On a fan rotor turning at 2,500 rpm, one central M12 bolt holds both the aluminium hub on its shaft and the middle of a thin aluminium nose cap, and this part fills the 33.1 mm between the hub's boss and the cap. The boss is 88 mm across its face with a 44.97 mm bore, in which the shaft ends 3 mm below the face; the cap is 1.9 mm sheet with a 14 mm hole, under a 37 mm washer. The bolt clamps with about 40 kN, the air is wet, and 25 are needed a year.

The bolt's force has to reach the hub, not the end of the shaft, and the part must run true. I turn it from C45 bar, zinc-plated, 60 mm across and 35.1 mm long, of which 33.1 mm fills the gap and 2 mm is the spigot.

At the hub end a spigot of 44.88 mm enters the bore and centres it. The spigot is 2 mm long, so it stops 1 mm short of the shaft and the shoulder around it does the clamping. Allowing for the hub's chamfer and keyway, about 1,120 mm² bears, so 40 kN presses on the aluminium with 36 MPa.

The other face is flat and wider than the washer, so the cap's sheet is gripped between two flat faces and does not dish. The bore is 13.5 mm, clearance for M12. It is solid apart from that bore; at this radius the extra metal hardly matters to the balance.

The part in OpenSCAD (millimetres):

```openscad
// Hub spacer.

$fn = 96;

T2 = 1.9;
CLEAR_12 = 13.5;  // ISO 273 medium
HUB_S = 205;
HUB_BOSS = 50;
CAP_S = 120;
FAN_SHAFT_D = 45;

module hub_spacer() {  // the cap's seat
    length = HUB_S - HUB_BOSS - CAP_S - T2;
    bore = CLEAR_12 / 2;
    spigot = FAN_SHAFT_D / 2 - 0.06;

    rotate_extrude()
        polygon([
            [bore, 0],
            [29.5, 0],
            [30, 0.5],
            [30, length],
            [spigot, length],
            [spigot, length + 1.5],
            [spigot - 0.5, length + 2],
            [bore, length + 2]
        ]);
}

hub_spacer();
```
